- Job: main spring of a prosthetic foot, from the ankle clamp to the toe.
- Datum: heel end of the sole, on the ground, midline.
- Clamp: a flat 29 mm wide, facing rearward and leaning back 5°. Two M10 bolts enter it at x = 40.4, z = 140 mm and x = 42.5, z = 116 mm, and must locate the leaf.
- The housing in front of the clamp ends at z = 77 mm. Its flange overhangs the clamp, 13 mm above the upper bolt along the flat.
- Toe: two caps at y = ±13 mm, each with room for a tip 14.9 mm wide. The tips end at x = 204 mm, z = 11 mm, rising 8° forward, and must follow uneven ground separately.
- A second leaf nests 0.5 mm behind and below it, as far as x = 135 mm.
- Load at the toe: 1,472 N standing, 5,300 N once. The sole ties the toe back to the heel and relieves the leaf.
- Outdoors, wet. 2,000 a year.

From the rear of the ankle to the toe pocket is 158 mm, so a standing user bends the leaf with 1,472 × 0.158 = 233 N m. In the ankle bend it is 56 × 7.5 mm, a section modulus of 525 mm³. That gives 444 MPa before the sole's relief. At 5,300 N the same sum gives 1,595 MPa, which would break the leaf, so it must not be loaded without the sole. With the sole's relief I estimate 1,200 MPa, still to be tested. Carbon laminate bears 1,500 and gives the energy back.

The leaf runs down from the clamp, swings rearward and then turns forward under the housing in a bend of 28 mm outer radius. From there it tapers from 7.5 to 3.8 mm, since the moment falls toward the toe.

From the fork between the tips, a 2 mm slit runs back to a point 76 mm behind the start of the toe bend. There it meets a drilled 4 mm hole, which keeps the slit from ending in a sharp notch. The bolt holes are 10.1 mm, so the bolts line the leaf up.

It is cured to its final shape and taper in a press mould with 1° of draft. Only the slit and holes are cut.

The model, in FreeCAD:

```python
"""Forefoot spring.

The origin lies in the ankle bend, midway between the two leaves: x = 39.6, z = 49.9 mm from the brief's datum.
From there x points forward and 49 degrees down, and y across the foot.
"""

import math
import FreeCAD as App
import Part
from FreeCAD import Vector

FLAT_X = 20.5  # from the housing's axis to the flat that the leaves are bolted to
BOLT_HEIGHTS = (65, 41)  # along that axis, from the housing's lower end
LEAF_W, LEAF_DRAFT, MIDFOOT_W = 56, 1, 54  # widest in the ankle bend, from where the mould's draft narrows them
LEAF_TOP, LEAF_CORNER_R, LEAF_EDGE_R, LEAF_GAP = 77.8, 6, 0.5, 0.5
LEAF_HOLE = 10.1  # fitted to the bolts, which line the leaves up
FOREFOOT_T = 7.2
ANKLE_T = 7.5
INSTEP_T = 7
TOE_T = 3.8
UPRIGHT_L = 53.3
FOREFOOT_L = 125
ANKLE_RUN = [(UPRIGHT_L, 0), (55, -23), (28.3, 86), (100, 9.5)]  # middle of the gap between the two upright leaves
ANKLE_AT = 59  # degrees into the tightest bend
TOE_RUN = [(27, 20.5), (6, 0)]  # inside the toe pockets
FOREFOOT_THICKNESS = [FOREFOOT_T] * 2 + [ANKLE_T] * 2 + [INSTEP_T] + [TOE_T] * 3
SLIT_W, SLIT_L, SLIT_ROOT_D = 2, 76, 4  # back from the toe bend to a drilled root
TIP_Y, TIP_W, TIP_R, TIP_L, TIP_DRAFT = 13, 14.5, 5, 14, 1  # the two tips narrow to fit their pockets
TIP_CROTCH, TIP_SHOULDER = 26, 50  # back from the toe bend, where their inner and their outer edges begin to


def shift(x, z):
    """A move along the run and to its left."""
    return App.Placement(Vector(x, 0, z), App.Rotation())


def swing(angle):
    """A turn to the left, in degrees."""
    return App.Placement(Vector(), App.Rotation(Vector(0, -1, 0), angle))


def advance(at, size, turn):
    """The station at the end of one straight or bend."""
    if not turn:
        return at * shift(size, 0)
    radius = math.copysign(size, turn)
    return at * shift(0, radius) * swing(turn) * shift(0, -radius)


def stations(start, run):
    """A station at each end of each straight and bend: x along the run, y across the foot, z to the run's left."""
    found = [start]
    for size, turn in run:
        found.append(advance(found[-1], size, turn))
    return found


def leaf_side(start, run, near, far):
    """Side outline of a leaf: its two faces lie near and far to the left of the run, station by station."""
    marks = stations(start, run)
    edges = []
    for offsets in (near, far):
        for (size, turn), a, b, u, v in zip(run, marks, marks[1:], offsets, offsets[1:]):
            first, last = (a * shift(0, u)).Base, (b * shift(0, v)).Base
            if turn:
                middle = (advance(a, size, turn / 2) * shift(0, (u + v) / 2)).Base
                edges.append(Part.Arc(first, middle, last).toShape())
            else:
                edges.append(Part.makeLine(first, last))
    for k in (0, -1):
        edges.append(Part.makeLine((marks[k] * shift(0, near[k])).Base, (marks[k] * shift(0, far[k])).Base))
    return Part.Face(Part.Wire(Part.sortEdges(edges)[0]))


def rounded(corners, inset=0, height=0):
    """The edges round corners (x, y, radius), counterclockwise and drawn in by inset. Only re-entrant corners have a radius."""
    points = [Vector(x, y, height) for x, y, _ in corners]
    joints = []
    for k, (_, _, radius) in enumerate(corners):
        p = points[k]
        a = (p - points[k - 1]).normalize()
        b = (points[(k + 1) % len(points)] - p).normalize()
        p = p + Vector(-a.y - b.y, a.x + b.x, 0) * (inset / (1 + a.dot(b)))
        if radius:
            radius += inset
            half_turn = a.getAngle(b) / 2
            setback = radius * math.tan(half_turn)
            middle = p + (b - a).normalize() * (radius / math.cos(half_turn) - radius)
            joints.append((p - a * setback, middle, p + b * setback))
        else:
            joints.append((p, None, p))
    edges = []
    for k, (first, middle, last) in enumerate(joints):
        if middle is not None:
            edges.append(Part.Arc(first, middle, last).toShape())
        edges.append(Part.makeLine(last, joints[(k + 1) % len(joints)][0]))
    return edges


def drafted(corners, height, draft):
    """A solid on rounded corners, narrowing upwards."""
    bottom = rounded(corners)
    top = rounded(corners, height * math.tan(math.radians(draft)), height)
    faces = [Part.Face(Part.Wire(bottom)), Part.Face(Part.Wire(top))]
    for low, high in zip(bottom, top):
        p, q = low.valueAt(low.FirstParameter), high.valueAt(high.FirstParameter)
        if isinstance(low.Curve, Part.Circle):
            angle = math.degrees(low.LastParameter - low.FirstParameter)
            faces.append(Part.makeLine(p, q).revolve(low.Curve.Center, low.Curve.Axis, angle))
        else:
            r, s = high.valueAt(high.LastParameter), low.valueAt(low.LastParameter)
            faces.append(Part.Face(Part.makePolygon([p, q, r, s, p])))
    return Part.makeSolid(Part.Shell(faces))


def across(side, width):
    """A side outline drawn out across the foot."""
    return side.translated(Vector(0, -width / 2, 0)).extrude(Vector(0, width, 0))


CLAMP_TOP = shift(-FLAT_X - FOREFOOT_T - LEAF_GAP / 2, LEAF_TOP) * swing(-90)
ANKLE = advance(stations(CLAMP_TOP, ANKLE_RUN)[2], ANKLE_RUN[2][0], ANKLE_AT)
SEAM_TOP = ANKLE.inverse() * CLAMP_TOP
FOREFOOT_RUN = [*ANKLE_RUN, (FOREFOOT_L, 0), *TOE_RUN]
TOE_BEND = stations(SEAM_TOP, FOREFOOT_RUN)[-3]
SLIT = TOE_BEND * shift(0, LEAF_GAP / 2 + TOE_T) * swing(-math.degrees(math.atan2(INSTEP_T - TOE_T, FOREFOOT_L)))  # on the tapered top face
TOE = stations(SEAM_TOP, FOREFOOT_RUN)[-1] * shift(0, LEAF_GAP / 2 + TOE_T)


def forefoot_side():
    return leaf_side(SEAM_TOP, FOREFOOT_RUN, [LEAF_GAP / 2] * len(FOREFOOT_THICKNESS), [LEAF_GAP / 2 + t for t in FOREFOOT_THICKNESS])


def forefoot_tips():
    """What the mould leaves of the forefoot leaf, about the start of its toe bend: the shoulders, the two drafted tips, and all behind them."""
    inner, outer = TIP_Y - TIP_W / 2, TIP_Y + TIP_W / 2
    half = [(TIP_L - 2 * TIP_SHOULDER, MIDFOOT_W - outer, 0), (-TIP_L, outer, 40), (50, outer, 0), (50, inner, 0), (-TIP_L, inner, 8)]
    tips = drafted([*[(x, -y, r) for x, y, r in half], (-TIP_CROTCH, 0, 2.5), *half[::-1]], 20, TIP_DRAFT)
    behind = Part.makeBox(300, 300, 400, Vector(-1.5 * TIP_SHOULDER - 300, -150, -200))
    return tips.fuse(behind).removeSplitter()


def face_edges(leaf):
    """The long edges of a leaf's two faces, from which a rounding runs on round its ends."""
    faces, sides = [], []
    for f in leaf.Faces:
        u0, u1, v0, v1 = f.ParameterRange
        normal = f.normalAt((u0 + u1) / 2, (v0 + v1) / 2)
        (faces if abs(normal.y) < 1e-6 else sides).append(f)
    rims = [e for f in faces for e in f.Edges]
    return [
        e for f in sides for e in f.Edges
        if e.Length > ANKLE_T + 1
        and abs(e.tangentAt((e.FirstParameter + e.LastParameter) / 2).y) < 0.5
        and any(e.isSame(rim) for rim in rims)
    ]


def drafted_strip(side):
    """A long leaf between the two drafted walls of its mould, with the corners of its upright end rounded."""
    lean = math.tan(math.radians(LEAF_DRAFT))
    points = [Vector(-200, s * (LEAF_W / 2 - z * lean), z) for s, z in ((1, -20), (1, 120), (-1, 120), (-1, -20))]
    mould = Part.Face(Part.makePolygon(points + points[:1])).extrude(Vector(400, 0, 0))
    strip = mould.common(across(side, 2 * LEAF_W)).removeSplitter()
    end = min(strip.Faces, key=lambda f: f.CenterOfMass.x)
    return strip.makeFillet(LEAF_CORNER_R, sorted(end.Edges, key=lambda e: e.Length)[:2])


def cured_forefoot():
    forward = TOE.Rotation.multVec(Vector(1, 0, 0))
    leaf = drafted_strip(forefoot_side())
    leaf = leaf.common(forefoot_tips().transformed(TOE_BEND.toMatrix())).removeSplitter()
    ends = sorted(leaf.Faces, key=lambda f: f.CenterOfMass.dot(forward))[-2:]
    leaf = leaf.makeFillet(TIP_R, sorted([e for f in ends for e in f.Edges], key=lambda e: e.Length)[:4])
    return leaf.makeFillet(LEAF_EDGE_R, face_edges(leaf))


leaf = cured_forefoot()

slit = Part.makeBox(SLIT_L, SLIT_W, 4 * FOREFOOT_T, Vector(-SLIT_L, -SLIT_W / 2, -2 * FOREFOOT_T))
slit = slit.fuse(Part.makeCylinder(SLIT_ROOT_D / 2, 4 * FOREFOOT_T, Vector(-SLIT_L, 0, -2 * FOREFOOT_T))).removeSplitter()
leaf = leaf.cut(slit.transformed(SLIT.toMatrix()))

for z in BOLT_HEIGHTS:
    hole = Part.makeCylinder(LEAF_HOLE / 2, 4 * FOREFOOT_T, Vector(LEAF_TOP - z, 0, -2 * FOREFOOT_T))
    leaf = leaf.cut(hole.transformed(SEAM_TOP.toMatrix()))

result = leaf
Part.show(result)
```
